A toy's salt water cell has a magnesium and a carbon plate, each 51 x 20 x 0.5 mm, and the piece wanted here keeps them apart and holds the brine between them while about 50 mA flows for 15 minutes. Angled guides stand at the four corners, their inner faces 0.2 mm outside the plates and their legs 4 mm long, 1.2 mm thick; the case leaves 26 x 54.6 mm around the stack and 0.5 mm between the plates. It is wetted, pressed and rinsed by children, and 30,000 are needed a year.

The piece has to soak up brine and still keep the plates apart, so I take absorbent paper, 0.4 mm thick. It fits the 0.5 mm between the plates and holds less than 0.5 ml.

If it ended flush with the plates, a slight shift could let their edges touch. So it stands out by 1.25 mm along the sides and 1.5 mm at the ends, 22.5 x 54 mm in all. At the corners the guides are in the way. There it steps back to the plates' own outline, which the guides then centre with 0.2 mm of play.

All corners are rounded by 0.5 mm, since a sharp inner corner in wet paper starts a tear. The outline is flat and simple, so a steel-rule die cuts it with hardly any tooling cost. How long it stays wet is to be tested.

The model, in build123d:

```python
"""Separator."""

from build123d import *

ELECTRODE_L = 51
ELECTRODE_W = 20
PAPER_L, PAPER_W, PAPER_T = 54, 22.5, 0.4
GUIDE_LEG = 4
GUIDE_T = 1.2
GUIDE_PLAY = 0.2
GUIDE_X, GUIDE_Y = ELECTRODE_W / 2 + GUIDE_PLAY + GUIDE_T, ELECTRODE_L / 2 + GUIDE_PLAY + GUIDE_T  # a guide's outer corner
PAPER_X, PAPER_Y, PAPER_CORNER = GUIDE_X - GUIDE_LEG - 2 * GUIDE_PLAY, GUIDE_Y - GUIDE_LEG - 2 * GUIDE_PLAY, 0.5  # the paper is notched round the guides
PAPER_QUARTER = [(PAPER_W / 2, PAPER_Y), (ELECTRODE_W / 2, PAPER_Y), (ELECTRODE_W / 2, ELECTRODE_L / 2), (PAPER_X, ELECTRODE_L / 2), (PAPER_X, PAPER_L / 2)]
PAPER_OUTLINE = [(a * x, b * y) for a, b in ((1, 1), (-1, 1), (-1, -1), (1, -1)) for x, y in PAPER_QUARTER[::a * b]]

with BuildPart() as paper:
    with BuildSketch() as outline:
        Polygon(*PAPER_OUTLINE, align=None)
        fillet(outline.vertices(), PAPER_CORNER)
    extrude(amount=PAPER_T)

result = paper.part
```
